- Clamps the outer ring of a 6205 bearing inside a robot's wrist, and carries the grease seal behind it.
- It lies in a 52.02 mm bore in an A356 casting. Datum: the end of the forearm's 52 mm spigot, also A356, which pushes on the sleeve.
- The bearing's outer ring starts 51.5 mm from the datum. A shim of 42 × 52 mm, nominally 0.5 mm thick and chosen from 0.2 to 0.8, goes between.
- The seal is 30 × 42 × 7 mm. Its lip must run on a 30 mm race that extends from 34.5 to 51.5 mm.
- A 28 mm tube turns inside at up to 5000 rpm.
- The clamping must hold from 5 °C to a warm wrist some 40 K hotter.
- 300 a year.

The clamping must survive warming, so the sleeve should grow with the castings round it. In steel, 51 mm of length would fall about 0.02 mm short after 40 K, and the bearing ring could come loose. In 6061 it gains a few thousandths instead, which makes up for most of what the steel bearing ring loses.

It is turned from tube: 51 mm long and 51.96 mm outside, so it slides into the bore by hand. The end toward the bearing is chamfered outside. The sleeve is faced to length last, and the shim takes up what the castings vary.

The seal's pocket is 42 mm across and 7.5 mm deep, at the bearing end, which puts the lip on the race. Behind it the bore is 40 mm. That leaves a 1 mm ledge for the seal to stop against, a wall of 6 mm, and 5 round the seal, to carry the clamping force, and 6 mm of air round the turning tube.

The part in build123d (millimetres):

```python
"""Neck sleeve. The forearm's spigot presses it and a shim on the outer ring of the tube's front bearing.
z counts from the robot's elbow axis: the spigot ends at z = 629, and the bearing lies toward +z."""

from build123d import *

BEARINGS = {"698": (8, 19, 6, 11.5), "6700": (10, 15, 4, 11.7), "6800": (10, 19, 5, 12.9), "63800": (10, 19, 7, 12.9), "6900": (10, 22, 6, 13.8), "6805": (25, 37, 7, 28.8),
            "6205": (25, 52, 15, 33.6), "6806": (30, 42, 7, 33.8), "6807": (35, 47, 7, 38.8), "6813": (65, 85, 10, 71.5)}  # bore, outside, width, top of the inner ring
lead_in = 0.5
edge_break = 0.3
pilot_play = 0.04
shim_thick = 0.5
forearm_length = 730
HERE = Location()
roll_face = 206
neck_joint = 624
neck_pilot = 52
neck_spigot = 5
neck_bearing = 34.5
tube_journal = 25
SEAL_RACE = (tube_journal, 30, 17)  # a hardened ring behind the tube's front bearing
NECK_SEAL = (SEAL_RACE[1], 42, 7)
sleeve_bore = 40


def outline(points, plane=Plane.XY):
    """A polygon; a third number rounds that corner."""
    with BuildSketch(plane) as sketch:
        Polygon(*[p[:2] for p in points], align=None)
        for x, y, *radius in points:
            if radius:
                fillet(sketch.vertices().sort_by_distance((x, y, 0))[0], radius[0])
    return sketch.sketch


def turn(profile, at=HERE, mode=Mode.ADD):
    """Revolves (radius, z) points about the z axis of `at`."""
    frame = Plane(at)
    section = outline(profile, Plane(frame.origin, x_dir=frame.x_dir, z_dir=-frame.y_dir))
    revolve(section, Axis(frame.origin, frame.z_dir), mode=mode)


def spigot(d, start, end):
    """Profile points of a pilot from its root to its chamfered end; the play comes off the pilot."""
    radius, way = (d - pilot_play) / 2, 1 if end > start else -1
    return [(radius, start), (radius, end - way * lead_in), (radius - lead_in, end)]


forearm_end = neck_joint + neck_spigot
tube_bearing_stations = (roll_face - 8, forearm_length - neck_bearing - BEARINGS["6205"][2])
sleeve_end = tube_bearing_stations[1] - shim_thick
neck_seal_low = sleeve_end - NECK_SEAL[2] - 0.5
sleeve_outside = [*reversed(spigot(neck_pilot, forearm_end, sleeve_end))]
sleeve_inside = [(NECK_SEAL[1] / 2 + edge_break, sleeve_end), (NECK_SEAL[1] / 2, sleeve_end - edge_break), (NECK_SEAL[1] / 2, neck_seal_low), (sleeve_bore / 2, neck_seal_low)]

with BuildPart() as part:
    turn(sleeve_outside[::-1] + sleeve_inside + [(sleeve_bore / 2, forearm_end)])

result = part.part
```
